Background: a battery hatch in a robot's upper arm is opened every few years and must seal again each time.

- The hatch sits in a flat-floored pocket, 67.4 × 121.4 mm with 7.7 mm corners.
- In the middle of the floor is an opening of 42 × 94 mm with 7 mm corners, which must stay clear for the battery.
- Beyond one short side of the opening, on the long centre line and 53 mm from the centre, a screw's head lies sunk in a 6 mm counterbore in the floor. The seal must keep water out of it.
- Four round feet on the hatch, 5.6 mm across, pass through the seal and stand on the floor. They are centred on a 54 × 108 mm rectangle about the same centre, and hold the hatch 1 mm off the floor.
- The screws run down through these feet and have sealing washers of their own.
- The hatch is a hollow shell, 66 × 120 mm outside. It presses the seal with a rim 2.5 mm wide, and with solid corners about 13 mm square round the feet.
- The hatch is plastic and must not bow under the seal's push.
- IP54, indoors.
- Quantity: 500 a year.

The feet fix the gap at 1 mm, so I choose the free thickness to suit: 1.5 mm of closed-cell EPDM foam is squeezed by a third. Foam pushes back gently, so the plastic hatch stays flat. Solid rubber would need far more force for the same squeeze.

It is one flat frame, cut on a steel-rule die. The outside is 67 × 121 mm, which leaves 0.2 mm to the pocket's wall, so the pocket places it. The inside matches the 42 × 94 mm opening. That gives a band 12.5 to 13.5 mm wide, which is easy to handle and to lay in place. Between the corners only the 2.5 mm under the hatch's rim is squeezed and seals; that line passes more than 1 mm outside the counterbore.

The four holes are 7.5 mm, 0.95 mm clear of each foot all round. Holes of 6 mm, 0.2 mm clear, would be too tight: the seal can shift 0.2 mm in its pocket, the hatch 0.2 mm on its M3 screws in their 3.4 mm holes, and a steel-rule die can stray by about 0.5 mm in foam, 0.9 mm in all. Foam could then be caught under a stop and hold the hatch too high. About 2.3 mm of foam is left outside each hole at the corners. The hatch squeezes 1.8 mm of that, and still 0.9 mm if all three errors fall the same way.

CAD program (OpenSCAD, mm):

```openscad
// Hatch gasket.

$fn = 96;

FOAM = [[1, 1.5], [2, 3]];  // closed-cell EPDM gaskets: the gap that a hard stop leaves, and the sheet that fills it
HATCH_SIZE = [66, 120];
HATCH_CORNER = 7;
HATCH_SCREWS = [54, 108];
HATCH_WINDOW = [42, 94];

HATCH_GASKET = 1;
HATCH_FOOT = 5.6;

module rounded_rectangle(size, r) {
    offset(r = r)
        square([size[0] - 2 * r, size[1] - 2 * r], center = true);
}

module at_corners_of(size) {
    for (sx = [-1, 1], sy = [-1, 1])
        translate([sx * size[0] / 2, sy * size[1] / 2])
            children();
}

module hatch_gasket() {
    linear_extrude(height = lookup(HATCH_GASKET, FOAM))
        difference() {
            rounded_rectangle([HATCH_SIZE[0] + 1, HATCH_SIZE[1] + 1], HATCH_CORNER + 0.5);
            rounded_rectangle(HATCH_WINDOW, HATCH_CORNER);
            at_corners_of(HATCH_SCREWS)
                circle(r = HATCH_FOOT / 2 + 0.95);  // clear of the feet, for all the play of seal, hatch and die
        }
}

hatch_gasket();
```
